A pilot's watch has three hands on one centre. This one shows the hours and must not be mistaken for the minute hand, which is 12.5 mm long and 1.1 mm wide.

Heights from the dial's face:
- The hour wheel's pipe is 2.35 mm in diameter and stands 0.55 mm high. A 2.6 mm shoulder at its foot is level with the dial.
- The minute hand's hub begins at 0.65.
- Hour marks start 11.8 mm from the centre; leave them uncovered.

The hand is pushed on at assembly and pulled off at services. It must stay put in a 1 m fall, and stand out against a black dial. We need 6,000 a year.

Length and width tell the two hands apart: this one is 8.5 mm long, and its blade is 1.4 mm across at the widest, 5.95 mm out. From there it tapers to a tip 0.16 mm wide, which points clearly and stops 3.3 mm short of the hour marks.

A blade 0.2 mm thick would have little hold on the pipe and could tilt. So a collar 0.3 mm high is drawn from the same strip, and the hole grips over 0.5 mm in all. The hole is 2.3 mm, 0.05 mm under the pipe, so the hand pushes on firmly and still comes off. The collar rests on the pipe's shoulder and carries the blade 0.3 mm above the dial. The top is at 0.5, which leaves 0.15 mm below the minute hand.

Round the hole lies a 3.4 mm boss. C260 brass draws and blanks cleanly, and white paint gives the contrast.

CAD program (OpenSCAD, mm):

```openscad
// Hour hand, drawn face down.
//
// z = 0 is the blade's visible face, 0.5 above the dial; +z points to the dial,
// and the collar ends level with the dial's face at z = 0.5.

$fn = 96;
eps = 0.01;

HOUR_HAND_HOLE = 2.3;
HAND_T = 0.2;
COLLAR_H = 0.3;

HOUR_HAND = [8.5, 1.4, HOUR_HAND_HOLE];
length = HOUR_HAND[0];
width = HOUR_HAND[1];
hole = HOUR_HAND[2];

module blade() {
    linear_extrude(HAND_T)
        polygon([
            [0, -width / 3],
            [0.7 * length, -width / 2],
            [length, -0.08],
            [length, 0.08],
            [0.7 * length, width / 2],
            [0, width / 3],
        ]);
}

module boss() {
    cylinder(r = hole / 2 + 0.55, h = HAND_T);
}

module collar() {
    cylinder(d = hole + HAND_T, h = HAND_T + COLLAR_H);
}

module bore() {
    translate([0, 0, -eps])
        cylinder(d = hole, h = HAND_T + COLLAR_H + 2 * eps);
}

difference() {
    union() {
        blade();
        boss();
        collar();
    }
    bore();
}
```
